Three trays of a restaurant robot hang at their rear ends on one upright post, 2,000 of which are needed a year. With the middle of its foot as datum, it stands on a 12 mm plate, through which four countersunk M5 x 25 screws rise on 70 x 12 mm, and takes M5 studs, 8 mm deep, in its front face, 35 to each side at heights of 241, 452 and 663. Each level brings up to 100 N downward, 15 N fore and aft in a hard stop and 20 N m of roll when its load sits at one edge, and drinks on the trays ask for stiffness; plastic covers leave a space 100 wide, 34 deep and 820 high.

Stiffness matters more than strength here, and the same section is needed all the way up, so the post is sawn from an extrusion of its own: 80 x 32 mm, 730 long, in 6063-T6.

Front and rear walls are 2 mm. The two sides are 10 mm thick and hold four ports of 4.2 mm, on the pattern of the foot's screws. Tapped 18 mm deep at the foot, they take the screws without brackets or welding. The same thick sides lie behind the tray studs, so the threads in the front face run through about 8 mm of metal, down to a port, and need no inserts.

If the post alone took the stop of all three trays, its foot would see 15 × (241 + 452 + 663) = 20,300 N mm. With 107,000 mm⁴ that is 3 MPa, and the top tray moves about 0.3 mm. All threads are tapped in one jig.

The part in CadQuery (millimetres):

```python
"""Spine post."""

import cadquery as cq

SIDES = (1, -1)  # left, right
SURROUND_Z = 258
TRAY_Z = [531 + 211 * k for k in range(3)]
UPPER_Z = SURROUND_Z
UPPER_T = 12
UPPER_TOP = UPPER_Z + UPPER_T
SPINE_POST = (80, 32)
PROFILE_WALL = 2
PORT_D, PORT_BOSS, PORT_INSET = 4.2, 10, 10  # the post's ports for M5; the same bosses take the threads in its front face
POST_TOP = 1000
POST_BOLT_X = (SPINE_POST[0] - PORT_BOSS) / 2
POST_PORTS = [(sx * POST_BOLT_X, sy * (SPINE_POST[1] / 2 - PORT_INSET)) for sx in SIDES for sy in SIDES]
STUD_DROP = 20
STUD_Z = [z - STUD_DROP for z in TRAY_Z]

PORT_SCREW, PORT_THREAD, FACE_THREAD = 5, 18, PORT_INSET + 0.8
POST_THREADS = [(s * POST_BOLT_X, z - UPPER_TOP) for s in SIDES for z in STUD_Z]

length = POST_TOP - UPPER_TOP

# the bosses meet at mid-depth and fill both ends of the box
void = (
    cq.Workplane("XY")
    .rect(SPINE_POST[0] - 2 * PORT_BOSS, SPINE_POST[1] - 2 * PROFILE_WALL)
    .extrude(length)
    .edges("|Z")
    .fillet(1.2)
)

part = (
    cq.Workplane("XY")
    .rect(*SPINE_POST)
    .extrude(length)
    .edges("|Z")
    .fillet(2)
    .cut(void)
    .cut(cq.Workplane("XY").pushPoints(POST_PORTS).circle(PORT_D / 2).extrude(length))
    .cut(cq.Workplane("XY").pushPoints(POST_PORTS).circle(PORT_SCREW / 2).extrude(PORT_THREAD))
    .copyWorkplane(cq.Workplane("XZ", origin=(0, -SPINE_POST[1] / 2, 0)))
    .pushPoints(POST_THREADS)
    .hole(PORT_SCREW, FACE_THREAD)  # through to the port
)

result = part
```
